This is the loose half of a clamp round a glue valve. It comes off whenever the valve is cleaned, so it should be simple to refit with one key.

Work from the valve's axis and the lower end of the clamp. The valve's body is 26.98 mm across. The fixed half is 64 mm wide and 44 mm long, and its flat faces stop 0.75 mm short of the axis. Two M4 screws come through it, 22 mm left and right of the axis and 23 mm up; their tips reach 11.5 mm past the axis on your side.

Behind you a 6 mm glue tube passes, its centre about 25 mm from the axis. The clamp must hold the valve against 50 N along its axis. Solvent is used for cleaning. Yearly need: 30.

With the screws coming from the fixed half, the threads belong in the cap, and no loose nuts fall into the glue. I mill it from 6061-T6 and anodise it.

It matches the fixed half's 64 x 44 mm and also stops 0.75 mm short of the axis. The 1.5 mm gap between the halves lets the screws close on the valve before the faces meet.

The back lies 18 mm from the axis. That leaves 4.5 mm of metal behind the 27 mm bore and about 4 mm to the glue tube. The M4 threads run right through, so they can be flushed clean, and the screws hold in 10.7 mm of them. Holding 50 N at a friction of 0.15 on both halves takes only 50 / (2 x 0.15) = 167 N of clamping, so light tightening is enough.

CAD program (build123d, mm):

```python
"""Holder cap."""

from build123d import *

UP = (0, 0, 1)
FRONT = (0, -1, 0)
BOTH = (-1, 1)
HANGING = (Align.CENTER, Align.CENTER, Align.MAX)
PITCH = {3: 0.5, 4: 0.7, 5: 0.8, 6: 1, 8: 1.25}
CORE = {3: 2.5, 4: 3.3, 5: 4.2, 6: 5, 8: 6.8}
SLIT = 1.5
VALVE_D = 27
HOLDER_L, HOLDER_W, HOLDER_REAR, HOLDER_SCREWS = 44, 64, 18, [(s * 22, 23) for s in BOTH]


def facing(spots, way):
    return [Plane(spot, z_dir=way).location for spot in spots]


def block(xs, ys, zs, mode=Mode.ADD):
    with Locations((sum(xs) / 2, sum(ys) / 2, sum(zs) / 2)):
        Box(abs(xs[1] - xs[0]), abs(ys[1] - ys[0]), abs(zs[1] - zs[0]), mode=mode)


def drilled(spots, way, d, depth):
    with Locations(*facing(spots, way)):
        Cylinder(d / 2, depth, align=HANGING, mode=Mode.SUBTRACT)


def tapped(spots, way, m, depth, blind=False):
    drilled(spots, way, m, depth)
    if blind:
        drilled(spots, way, CORE[m], depth + 2.5 * PITCH[m])


with BuildPart() as cap:
    block((-HOLDER_W / 2, HOLDER_W / 2), (-HOLDER_REAR, -SLIT / 2), (0, HOLDER_L))
    drilled([(0, 0, HOLDER_L)], UP, VALVE_D, HOLDER_L)
    tapped([(x, -HOLDER_REAR, z) for x, z in HOLDER_SCREWS], FRONT, 4, HOLDER_REAR)

result = cap.part
```
